Design the hollow shaft that joins motor, brake and gear input in a robot's largest joints. It turns at up to 4,540 rpm and carries 4 N m at peak.

Stations along the axis, from the rear bearing's rear face toward the output:

- −3 to 0: encoder hub, bore 16.5
- 0 to 5: bearing 17 × 26 × 5
- 9.9 to 11.9: floating brake disc, bore 20.06 with flats 17.56 apart
- 19 to 46: magnet ring, bore 51, bonded
- 50.5 to 54.5: lip seal for Ø25, which keeps gear grease from the motor
- 90 to 104.5: wave generator, bore 25.03 with flats 22.03 apart, bonded
- 104.5 to 111.5: bearing 20 × 32 × 7

Between the seal and the gear it passes a Ø26 bore. A Ø9.5 tube that turns at output speed runs through its middle and must not touch. We need 400 a year.

The seal decides the material: its lip runs at π × 0.025 × 75.7 = 5.9 m/s, so the track must be hard and ground. C45 hardens locally there and turns easily elsewhere.

All seats step down from the Ø51 magnet seat toward both ends, so every part slides on from its own side. A 1.5 mm rim of Ø53 stops the magnets. The bearing seats are 0.01 mm over size for a light press.

Two pairs of milled flats carry torque without keys. They measure 21.9 mm for the wave generator and 17.4 mm for the brake disc, so both go on despite milling scatter. The round lands beside the flats do the centring, and the bond takes up the play at the wave generator.

The lip seal also goes on from the front, over the wave generator's flats. These end in a square step 1.55 mm high, on which the wave generator stops. Bare, the step can cut the lip, and the 0.3 mm chamfer before the flats is too short to spread it. So a smooth fitting sleeve with a 0.3 mm wall covers flats and step while the lip passes, and tapers to Ø22 over the front bearing's seat. At Ø25.6 it clears the Ø26 bore by 0.2 mm all round. It draws off forward before the wave generator goes on.

The bore is 11.5 mm. It leaves 1 mm all round the inner tube and 4.3 mm of wall under the front bearing.

The model, in CadQuery:

```python
"""Large rotor shaft. Hollow shaft: front bearing, two flats for the wave generator, seal track, magnet seat, two flats for the brake's disc, rear bearing, encoder seat.
z runs toward the output; the rear bearing's rear face lies at z = -61.5."""

import cadquery as cq

GAP = 0.5  # between faces that turn on each other
PLAY = 0.03
FLAT_PLAY = 0.1  # comes off a rotor shaft's width across flats, for the wave generator and the brake's disc
GRIP = 0.01
LEAD_IN = 0.5
BOSS_RECESS = 1.5  # centres the flexspline
SHAFT_BORE, ENCODER_SEAT = 11.5, (16.5, 3)
REAR_BEARING = (17, 26, 5)  # 6803
BRAKE_SEAT, BRAKE_FLATS, BRAKE_ROOM = 20, 17.5, 2

# J1 and J2
spline_w, gear_length = 14, 44
stack, winding, rotor_bore, bulkhead = 23, 5.5, 51, 11
shaft_d, flats, front_bearing = 25, 22, (20, 32, 7)
brake_length, brake_nest = 17, 8.5

# The stations along the joint's axis
hub_z = gear_length - BOSS_RECESS
spline_z = hub_z - spline_w
front_z = hub_z + GAP
tip_z = front_z + front_bearing[2]
stator_z = -bulkhead - 1 - winding
stack_z = stator_z - stack
spool_z = stack_z - 3.5
brake_z = stack_z - winding - BRAKE_ROOM
carrier_z = brake_z - brake_length
boss_z = carrier_z + brake_nest
rear_z = boss_z - REAR_BEARING[2]


def outline(*corners):
    """Half the section of a turned shape. A corner is (diameter, z); a third number is its chamfer."""
    places = [cq.Vector(d / 2, z) for d, z, *_ in corners]
    points = []
    for i, (_, _, *edge) in enumerate(corners):
        corner = places[i]
        if edge:
            before, after = places[i - 1], places[(i + 1) % len(places)]
            points += [corner + (other - corner).normalized() * edge[0] for other in (before, after)]
        else:
            points.append(corner)
    return cq.Workplane("XZ").polyline([(p.x, p.y) for p in points]).close()


magnets, end, hub_seat = stator_z + 2, rear_z - ENCODER_SEAT[1], ENCODER_SEAT[0] - PLAY
rear_seat, front_seat = REAR_BEARING[0] + GRIP, front_bearing[0] + GRIP
shaft = outline(
    (SHAFT_BORE, end), (hub_seat, end, 0.3), (hub_seat, rear_z), (rear_seat, rear_z + 0.3), (rear_seat, boss_z), (BRAKE_SEAT, boss_z, 0.3), (BRAKE_SEAT, spool_z),
    (rotor_bore - PLAY, spool_z, LEAD_IN), (rotor_bore - PLAY, magnets), (rotor_bore + 2, magnets), (rotor_bore + 2, magnets + 1.5), (shaft_d, magnets + 1.5),
    (shaft_d, front_z, 0.3), (front_seat, front_z), (front_seat, tip_z, LEAD_IN), (SHAFT_BORE, tip_z),
).revolve(360, (0, 0), (0, 1))

# The wave generator stops on the square end of its flats; a fitting sleeve covers them while the lip seal passes.
wave_flats = (
    cq.Workplane("XY", origin=(0, 0, spline_z))
    .rarray(flats - FLAT_PLAY + shaft_d, 1, 2, 1)
    .rect(shaft_d, shaft_d)
    .extrude(tip_z)
)
brake_flats = (
    cq.Workplane("XY", origin=(0, 0, spool_z - 1))
    .rarray(BRAKE_FLATS - FLAT_PLAY + shaft_d, 1, 2, 1)
    .rect(shaft_d, shaft_d)
    .extrude(-tip_z)
)

result = shaft.cut(wave_flats).cut(brake_flats)
```
